- Sets two taper roller bearings on a gearbox's output shaft free of play, and gives the oil seal its running surface.
- Datum: the nut's outer end. The bearing's inner ring, 20 mm bore and 28.5 mm across, is at 13 mm; a pinion turns with the shaft 0.5 mm outside the datum.
- Shaft: thread M20 x 1 up to 4.5 mm, then a groove to 6.5 mm, then a ground seat of 20.01 mm.
- Seal: for a 28 mm shaft, pushed on from the outer end; its lip runs at about 8.7 mm, at 600 rpm.
- A 20 x 1 O-ring must stop grease along the shaft, next to the bearing.
- The bearings push back with about 0.4 kN at peak load, besides their preload. The setting must not drift.
- 3,000 a year.

Thread, seal track and O-ring seat have to share 13 mm of length, so they are stacked outside and inside one another in a turned C45 nut.

Outside, the track is 28 mm across from 6.9 to 12.5 mm, induction-hardened against the lip and ground. Ahead of it a 25 degree cone falls to a 25.3 mm nose. The seal slides up this cone unharmed, and the two flats, 23 mm across, and the locking screws lie on the nose, where the lip never runs.

Inside, 4.5 mm of thread sets the bearings. A 20.03 mm land then centres the nut on the shaft's seat, since a thread alone would let the track run out. Land and track are ground in one chucking. At the bearing end a 21.6 mm recess squeezes the O-ring by 0.2 mm, through a 20 degree lead-in.

Two M3 screws, opposite each other at 2.2 mm, lock the nut on its thread.

The part in FreeCAD (millimetres):

```python
"""Shaft nut. Sets the output bearings, and is centred on their seat. Flats and locking screws lie on the nose, clear of the lip of the seal,
which rides up the cone onto a hardened track; an O-ring seals the bore."""

import FreeCAD as App
import Part
from FreeCAD import Vector
from math import radians, tan

SEAT = 0.01  # a k5 bearing seat or spigot is this much over the bore
BOND = 0.02
EDGE = 0.5  # lead-in chamfer
B32004 = (20, 42, 15)
SMALL_STEP = 1.6
SMALL_W = 1.4
LEAD_ANGLE = 20
NUT_LEAD = 0.6
OUTPUT_SEAL = (28, 38, 7)
NUT_L, NUT_AF, NUT_FLAT_L, NUT_THREAD, NUT_SCREW_Z, RELIEF_W = 13, 23, 3.5, 4.5, 2.2, 2
NUT_NOSE, NUT_CONE = (25.3, 4), 25  # the lead-in of DIN 3760 for a 28 mm seal


def lead_step(length):
    """What an O-ring's lead-in of that length takes off a diameter."""
    return 2 * length * tan(radians(LEAD_ANGLE))


def half_section(outside, inside):
    """The section between two turned contours of (diameter, z) points, to revolve about z."""
    points = [Vector(d / 2, 0, z) for d, z in outside + inside[::-1]]
    return Part.Face(Part.makePolygon(points + points[:1]))


NUT_TRACK_Z = NUT_NOSE[1] + (OUTPUT_SEAL[0] - NUT_NOSE[0]) / 2 / tan(radians(NUT_CONE))
NUT_OUTSIDE = [(NUT_NOSE[0] - 0.6, 0), (NUT_NOSE[0], 0.3), NUT_NOSE, (OUTPUT_SEAL[0], NUT_TRACK_Z), (OUTPUT_SEAL[0], NUT_L - EDGE), (OUTPUT_SEAL[0] - 2 * EDGE, NUT_L)]
NUT_RELIEF, NUT_LAND = B32004[0] + 0.5, B32004[0] + SEAT + BOND
NUT_GLAND = B32004[0] + SMALL_STEP
NUT_BORE = [(B32004[0] + 0.4, 0), (B32004[0], 0.2), (B32004[0], NUT_THREAD),
            (NUT_RELIEF, NUT_THREAD), (NUT_RELIEF, NUT_THREAD + RELIEF_W),
            (NUT_LAND, NUT_THREAD + RELIEF_W), (NUT_LAND, NUT_L - SMALL_W - 0.2), (NUT_LAND + 0.4, NUT_L - SMALL_W),
            (NUT_GLAND, NUT_L - SMALL_W), (NUT_GLAND, NUT_L - NUT_LEAD), (NUT_GLAND + lead_step(NUT_LEAD), NUT_L)]

nut = half_section(NUT_OUTSIDE, NUT_BORE).revolve(Vector(0, 0, 0), Vector(0, 0, 1), 360)
flats = [Part.makeBox(40, 10, NUT_FLAT_L, Vector(-20, y, 0)) for y in (-NUT_AF / 2 - 10, NUT_AF / 2)]
screws = Part.makeCylinder(3 / 2, 2 * OUTPUT_SEAL[0], Vector(-OUTPUT_SEAL[0], 0, NUT_SCREW_Z), Vector(1, 0, 0))
for tool in flats + [screws]:
    nut = nut.cut(tool)

result = nut
Part.show(result)
```
